This is the lower half of the axle housing on a mopping robot, which owners take off to clear hair. The joint face runs through the axle's centre line. Measure down from it, and sideways from the middle.

The upper half has a round gear cup, 31 mm outside with a 1.8 mm wall, and bearing tubes 9 mm wide that end 23.5 mm out on both sides. The wheels' sleeves begin at 24 mm. Across the axle it offers screw holes for 2.6 mm tapping screws at ±19.5 mm and locating sockets, 2.16 mm wide at the mouth, at ±15.6 mm.

The steel axle is 4 mm across. On it sit a crown gear of 7.85 mm radius that ends 8.9 mm out on one side, its teeth pointing inwards to 3.1 mm from the middle, and a 6 mm collar that ends 8.85 mm out on the other. You must keep both from wandering sideways.

The floor is 13 mm down. A steel skid stud, with a straight-knurled 3 × 4 mm shank and a 6.5 × 0.8 mm head, goes in the middle and takes the robot's 6.4 N on thresholds. A leaning hand loads only the upper half. Wet, gritty floor; 100,000 a year.

Owners lift this part off, so it must find its place again: two 2 mm pegs enter the upper half's sockets before the two screws go in. The screws' heads sit in wells in the ears.

It is moulded in ABS. Because the joint runs through the axle's centre, each bearing is an open half bore, 4.2 mm across for the 4 mm axle, and needs no side core.

The cup is 10 mm deep with a 1.6 mm floor, which clears the crown gear by about 0.5 mm. With the stud's head below it, 2.2 mm of ground clearance remains. Two walls inside, with faces 9 mm from the middle, hold gear and collar with about 0.2 mm of end play in all.

The stud presses into a boss that thickens the middle of the floor to 4 mm, so its whole shank is held. The boss stays small enough to pass beside the crown gear's teeth. Two ribs along the underside stiffen the bearing tubes.

CAD program (CadQuery, mm):

```python
"""Axle cover. Lower half of the gear cup and of both axle bearings; it stands on its parting face."""

import math
import cadquery as cq

DRAFT = 1
FIT_DRAFT = 0.6
WALL = 2
THIN_WALL = 1.6
CLEAR_D = 3
BOSS_D = 5.5
LIGHT_PRESS = 0.02
PLAY = 0.2
SCREW_RIM_D = 7.6
SCREW_WELL_D = 5.5
EAR_H = 4.4
CUP_D, CUP_WALL, COVER_H = 31, 1.8, 10
COVER_RING_D, COVER_RING_W, COVER_RING_DEPTH = 20, 1.2, 0.3
TUBE_D, TUBE_IN, TUBE_OUT = 9, 9, 23.5
TUBE_RIB_W, TUBE_RIB_H, TUBE_RIB_PITCH = 1.2, 5.2, 4.4
COVER_SCREW_R, COVER_PEG_R, PEG_D = 19.5, 15.6, 2
STUD_D = 3
STUD_L = 4
AXLE_D = 4

CENTRE = [(0, 0)]


def post(d, root, tip, points=CENTRE, draft=DRAFT):
    """A drafted boss or core pin from height root to height tip, d across at its tip."""
    length = abs(tip - root)
    foot, way = cq.Vector(0, 0, root), cq.Vector(0, 0, tip - root)
    if draft:
        pin = cq.Solid.makeCone(d / 2 + length * math.tan(math.radians(draft)), d / 2, length, foot, way)
    else:
        pin = cq.Solid.makeCylinder(d / 2, length, foot, way)
    return cq.Workplane("XY").pushPoints(points).eachpoint(lambda loc: pin.moved(loc))


def bore(d, start, end, points=CENTRE):
    """A plain hole between two heights."""
    return post(d, start, end, points, draft=0)


def lead_in(d, mouth, way, size=0.4):
    """A 45 degree chamfer on a hole's mouth; way is +1 if the hole runs up from there."""
    return post(d - 0.2, mouth, mouth + way * (size + 0.1), draft=45)


def block(length, width, root, tip, points=CENTRE, draft=DRAFT):
    """A drafted rib or pocket from height root to height tip, length by width at its tip."""
    lean, height = abs(tip - root) * math.tan(math.radians(draft)), abs(tip - root)
    foot = cq.Plane(origin=(0, 0, root), xDir=(1, 0, 0), normal=(0, 0, tip - root))
    return (
        cq.Workplane(foot)
        .pushPoints(points)
        .rect(length + 2 * lean, width + 2 * lean)
        .extrude(height, taper=draft)
    )


def axle_bearings():
    """The axle's half bore, to cut into a face at z = 0."""
    return cq.Workplane("YZ").circle((AXLE_D + PLAY) / 2).extrude(TUBE_OUT + 1, both=True)


# ring round the stud
ring = (
    cq.Workplane("XY", origin=(0, 0, COVER_H))
    .circle((COVER_RING_D + COVER_RING_W) / 2)
    .circle((COVER_RING_D - COVER_RING_W) / 2)
    .extrude(-COVER_RING_DEPTH)
)
ears = (
    cq.Workplane("XY")
    .slot2D(2 * COVER_SCREW_R + SCREW_RIM_D + 0.2, SCREW_RIM_D + 0.2, 90)
    .extrude(EAR_H, taper=DRAFT)
)
tube = (
    cq.Workplane("YZ")
    .moveTo(-TUBE_D / 2, 0)
    .threePointArc((0, TUBE_D / 2), (TUBE_D / 2, 0))
    .close()
    .extrude(TUBE_OUT, both=True)
)

rib_points = [(0, -TUBE_RIB_PITCH / 2), (0, TUBE_RIB_PITCH / 2)]
thrust_points = [(-TUBE_IN - THIN_WALL / 2, 0), (TUBE_IN + THIN_WALL / 2, 0)]
screw_points = [(0, -COVER_SCREW_R), (0, COVER_SCREW_R)]
peg_points = [(0, -COVER_PEG_R), (0, COVER_PEG_R)]

cover = (
    post(CUP_D - 0.35, 0, COVER_H)
    .faces(">Z")
    .edges()
    .fillet(1.5)
    .cut(ring)
    .union(ears)
    .union(tube)
    .union(block(2 * TUBE_OUT - 0.5, TUBE_RIB_W, 0, TUBE_RIB_H, rib_points))
    .cut(post(CUP_D - 2 * CUP_WALL - 0.3, 0, COVER_H - THIN_WALL))
    # thrust walls for the crown gear
    .union(block(THIN_WALL, TUBE_D - 1, COVER_H - THIN_WALL, 0, thrust_points, draft=FIT_DRAFT))
    .cut(axle_bearings())
    .union(post(BOSS_D, COVER_H - THIN_WALL, COVER_H - STUD_L))
    .cut(bore(STUD_D - LIGHT_PRESS, COVER_H - STUD_L, COVER_H))
    .cut(lead_in(STUD_D, COVER_H, -1, 0.3))
    .cut(post(SCREW_WELL_D, EAR_H, WALL, screw_points))
    .cut(bore(CLEAR_D, 0, WALL, screw_points))
    .union(post(PEG_D - 0.15, 0, -2, peg_points, draft=2))
)

result = cover
```
